- Carries an acrylic valve block in front of a bulkhead, and the pivot of the lever that shuts the valve.
- Datum: valve axis at the block's underside; x back, y left, z up, in mm.
- Valve block: back face at x 16, 56 wide, z 0 to 24. Two M4 screws come through it at y ±19.5, z 6, and end at x 23.
- Bulkhead: front face at x 60. Two M4 screws come through it at y ±22, z 4, and end at x 52.6.
- Lever: 4.76 thick, z 38 to 46, swinging 2.4° on a ground 3 x 20 pin along y at x 24, z 42.
- Load: a solenoid lifts the lever with 30 N at x 96, which presses the valve shut with 90 N at x 0. The pin is pulled up with 120 N.
- Salt buffer may drip on it.
- 500 a year.

Valve block and pivot sit on one piece, so the lever's height over the valve depends on a single machined part and not on a stack of brackets.

It is milled from aluminium. The body fills the 44 mm between block and bulkhead, is 68 mm wide and stops at z 24. Only a tower, 16 x 20 mm, rises to the pivot. Its 20 mm width matches the pin's length.

A 5.2 mm slot gives the lever 0.22 mm on each side and leaves two cheeks of 7.4 mm. The pivot hole is reamed to 2.98 mm through both, so it grips the pin and the lever turns on it. Each cheek takes 60 N, a bearing pressure of 60/(3 x 7.4) = 2.7 MPa, with 3.5 mm of metal above the pin.

All four screws end in blind M4 threads, over 8 mm deep for about 7 mm of screw. Powder coating keeps salt buffer off the aluminium.

CAD program (OpenSCAD, mm):

```openscad
// Valve mount.

$fn = 96;
eps = 0.01;

FRAME = 2.28;
HEAVY = 4.76;
WASHER = 1;
PITCH = 0.7;  // M4
TIGHT = 2.98;  // reamed bore that grips a ground 3 mm pin
BULKHEAD = 140;
BEHIND = BULKHEAD + FRAME;
ARRAY_X = 80;
BLOCK_DEPTH = 32;
LOWER_HEIGHT = 24;
LEVER_Z = 37;
LEVER_PIVOT = [24, 0, 42];

x0 = BLOCK_DEPTH / 2;
x1 = BULKHEAD - ARRAY_X;
width = 68;
post_x = 32;
post_width = 20;
top = 47;
slot = HEAVY + 0.44;


module block(xs, ys, zs) {
    translate([xs[0], ys[0], zs[0]])
        cube([xs[1] - xs[0], ys[1] - ys[0], zs[1] - zs[0]]);
}

// A tapped hole down from the origin, with the drill's core below the thread.
module threaded(d, depth) {
    core = d - PITCH;
    floor_z = -depth - 2 * PITCH;
    rotate_extrude()
        polygon([[0, 0], [0, floor_z], [core / 2, floor_z],
                 [core / 2, -depth], [d / 2, -depth], [d / 2, 0]]);
}

// A tapped hole for a screw, running on past its tip.
module tapped(d, length) {
    threaded(d, length + 2 * PITCH);
}


difference() {
    union() {
        block([x0, x1], [-width / 2, width / 2], [-4, LOWER_HEIGHT]);
        block([x0, post_x], [-post_width / 2, post_width / 2], [LOWER_HEIGHT - 1, top]);
    }

    // Lever slot and pivot
    block([x0 - eps, x1], [-slot / 2, slot / 2], [LEVER_Z - 1, top + eps]);
    translate(LEVER_PIVOT)
        rotate([90, 0, 0])
            cylinder(d = TIGHT, h = post_width + 2 * eps, center = true);

    // Lower block screws
    for (y = [-19.5, 19.5])
        translate([-BLOCK_DEPTH / 2 - WASHER, y, 6])
            rotate([0, -90, 0])
                tapped(4, 40);

    // Valve mount screws
    for (y = [-22, 22])
        translate([BEHIND + FRAME - ARRAY_X, y, 4])
            rotate([0, 90, 0])
                tapped(4, 12);
}
```
